- Forms one long side of a box lid that tilts up as an easel; used left and right, 40,000 a year.
- Datum: the lid's rear end and its lower rim. The hinge axis is 2.5 mm behind the end, level with the rim.
- Lid: 380 mm long, 30 mm deep. The end rails are 10 mm thick, with two fingers 5.9 mm high at each end, centred 9 and 21 mm above the rim.
- Panel: 3 mm thick, flush with the top, 257.8 x 367.8 mm with 3.5 mm corners, in a lid 270 mm wide.
- Strut: turns on the case 60.5 mm ahead of the hinge axis and 13 mm below it. 172 mm away it carries an M5 bolt that must guide the lid and lock it at any angle.
- Clamp: 500 N through 15 mm washers.
- The lid must open to 90°, and stop before 105° or the box may tip.

A slot for the strut's bolt does three jobs here: it guides the lid, gives the clamp a face at every angle and stops the opening. It runs at mid-height, 15 mm above the rim. Shut, the bolt sits 230 mm from the hinge axis. At the slot's near end it sits 130 mm away, and the 172 mm strut then holds the lid at 103°.

The slot is 130 x 5.5 mm and leaves 25 mm spare when shut. It lies exactly in the middle of the length, so one piece serves left and right.

The rail is beech, 10 mm thick. The washer bears on about 96 mm² beside the slot, so 500 N gives 5 MPa across the grain, which beech takes.

Each end has two notches for the end rails' fingers. The panel's rebate is 4 mm wide and 3 mm deep and stops 6 mm short of each end, so it doesn't show there. Router cutters leave the slot's round ends and the rebate's 3.5 mm corners.

CAD program (CadQuery, mm):

```python
"""Lid side. x runs along it from the middle of its length, y up from the lower rim, z inwards from the outer face."""

import cadquery as cq

LENGTH = 380
WALL = 10
PLY = 3
FINGER = 6
FIT = 0.1
LID_H = 30
SLOT_L = 130
PANEL_T = PLY
REBATE = 4
PANEL_R = 3.5
PANEL_L = LENGTH - 2 * (WALL - REBATE)
BOLT_HOLE = 5.5


def bands(height, first):
    """Middles of every second finger, counted from the top edge."""
    return [height - (n - 0.5) * FINGER for n in range(first, height // FINGER + 1, 2)]


rail = (
    cq.Workplane("XY")
    .box(LENGTH, LID_H, WALL, centered=(True, False, False))
    .pushPoints([(x, y) for x in (LENGTH / 2, -LENGTH / 2) for y in bands(LID_H, 2)])
    .rect(2 * WALL, FINGER + FIT)
    .cutBlind(WALL)
    .pushPoints([(0, LID_H / 2)])
    .slot2D(SLOT_L, BOLT_HOLE)
    .cutBlind(WALL)
)

# stopped rebate for the panel
rebate = (
    cq.Workplane("XZ", origin=(0, LID_H, WALL))
    .rect(PANEL_L, 2 * REBATE)
    .extrude(PANEL_T)
    .edges("|Y")
    .fillet(PANEL_R)
)

result = rail.cut(rebate)
```
